In two joints of a small robot arm, a pair of ball bearings sits on a 12 mm shaft. This part keeps their inner rings apart.

- Bearings: 12 x 21 x 5 mm, angular contact, back to back, matched to give their own light preload when clamped.
- A nut clamps both inner rings and this part against a shoulder. The rings' faces can be touched up to 14.5 mm diameter.
- A second spacer, 18.6 mm inside, stands between the outer rings and turns relative to this one.
- The arm's height leaves at most 8.5 mm between the bearings.
- Worst load: a belt pulls sideways with 120 N, 16.5 mm beyond the middle of the nearer bearing.
- 300 a year.

The further apart the bearings stand, the less the belt's overhang loads them. At 7.5 mm long, this spacer puts their middles 12.5 mm apart. The far bearing then takes 120 × 16.5 / 12.5 = 158 N and the near one 278 N.

Length matters more as a match than as a figure. If the inner and outer spacers differ, the nut changes the preload that the bearing maker set. So each spacer is turned from 303 stainless and then ground to length together with its mate.

The bore is 12.04 mm, which slides on the shaft without locating on it. The outside is 14.5 mm, so the spacer bears on the inner rings only and leaves about 2 mm to the outer spacer. The 1.2 mm wall gives 51 mm² for the nut's pull. Edges have a 0.2 mm lead-in.

CAD program (CadQuery, mm):

```python
"""Inner spacer."""

import cadquery as cq

FIT = 0.04  # added to the bore of a spacer that slides over its shaft
EDGE = 0.2  # lead-in on turned edges
JOINT_BORE = 12  # 71801
JOINT_SPACER = 7.5
JOINT_INNER_LAND = 14

result = (
    cq.Workplane("XY")
    .circle((JOINT_INNER_LAND + 0.5) / 2)
    .circle((JOINT_BORE + FIT) / 2)
    .extrude(JOINT_SPACER)
    .faces("<Z or >Z")
    .edges()
    .chamfer(EDGE)
)
```
